Every control rod on this model helicopter ends in a plastic eye that snaps over a ball. We need the metal ball and its mounting, one pattern for all 24 places.

- Eye: made for a 4.8 mm ball; 7.4 mm outside, 2.6 mm thick. It must tilt at least 25° in any direction.
- The ball's centre stands 3.8 mm above the mounting face.
- Mounting, first kind: glass-filled nylon arms and one aluminium ring, threaded M2.5 for at least 6 mm.
- Mounting, second kind: 2.5 mm thick servo arms with a plain hole and an M2.5 lock nut 2.75 mm high behind.
- Greatest force from a rod, across the stud: 50 N.
- The owner fits and removes it from the ball's side with a hex key.
- Outdoors, no paint or grease. 48,000 a year.

One stud has to suit both a threaded arm and a nut, so it gets a 6 mm M2.5 stem. That puts 5 mm of thread into an arm and passes right through the 2.5 mm servo arm and its 2.75 mm nut.

A 4.4 mm collar, 0.8 mm thick, spreads the seating pressure. The top millimetre of the stem is relieved to 1.9 mm, so the thread ends short of the collar and it seats flat.

The neck between collar and ball is a compromise. Thin lets the eye tilt, thick resists bending. At 2.2 mm the eye tilts about 33° before it meets the collar. With 50 N on the ball, 3 mm above the neck's foot, the stress is 150 / 1.05 = 143 MPa. The relieved stem is worst at its lower end, 4.8 mm below the ball's centre, where it would see 240 / 0.673 = 357 MPa if the collar took no share. Cold-drawn 303 stainless yields at about 400 MPa and carries both, the second with little to spare.

The ball's top is cut flat for a 1.5 mm hex socket, 1.5 mm deep. All round surfaces are turned from bar, and 303 cuts cleanly and needs no plating. The socket is drilled, then broached.

The part in CadQuery (millimetres):

```python
"""Ball stud. The ball's centre at the origin, the thread toward -z. A pin above 0 would carry the ball's top on to that height; this stud has none."""

import math
import cadquery as cq

BALL, STAND_OFF, STUD_THREAD, STUD_NECK, STUD_RELIEF, STUD_COLLAR, STUD_KEY = 4.8, 3.8, 6, 2.2, 1, (4.4, 0.8), 1.5

STUD_TOP = BALL / 2 - 0.35

r, neck, collar = BALL / 2, STUD_NECK / 2, STUD_COLLAR[1] - STAND_OFF
foot = -STAND_OFF - STUD_THREAD

stud = (
    cq.Workplane("XZ")
    .moveTo(0, foot)
    .lineTo(0.95, foot)
    .lineTo(1.25, foot + 0.3)
    .lineTo(1.25, -STAND_OFF - STUD_RELIEF)
    .lineTo(0.95, -STAND_OFF - STUD_RELIEF)
    .lineTo(0.95, -STAND_OFF)
    .lineTo(STUD_COLLAR[0] / 2, -STAND_OFF)
    .lineTo(STUD_COLLAR[0] / 2, collar)
    .lineTo(neck, collar)
    .lineTo(neck, -math.sqrt(r * r - neck * neck))
    .threePointArc((r, 0), (math.sqrt(r * r - STUD_TOP * STUD_TOP), STUD_TOP))
    .lineTo(0, STUD_TOP)
    .close()
    .revolve(360, (0, 0, 0), (0, 1, 0))
)

# hexagon socket, with the drilled hole it is broached from
key = cq.Workplane("XY", origin=(0, 0, STUD_TOP)).polygon(6, 2 * STUD_KEY / math.sqrt(3)).extrude(-1.5)
drill = (
    cq.Workplane("XZ", origin=(0, 0, STUD_TOP))
    .polyline([(0, -2 - 0.3 * STUD_KEY), (STUD_KEY / 2, -2), (STUD_KEY / 2, 1), (0, 1)])
    .close()
    .revolve(360, (0, 0, 0), (0, 1, 0))
)

result = stud.cut(key).cut(drill)
```
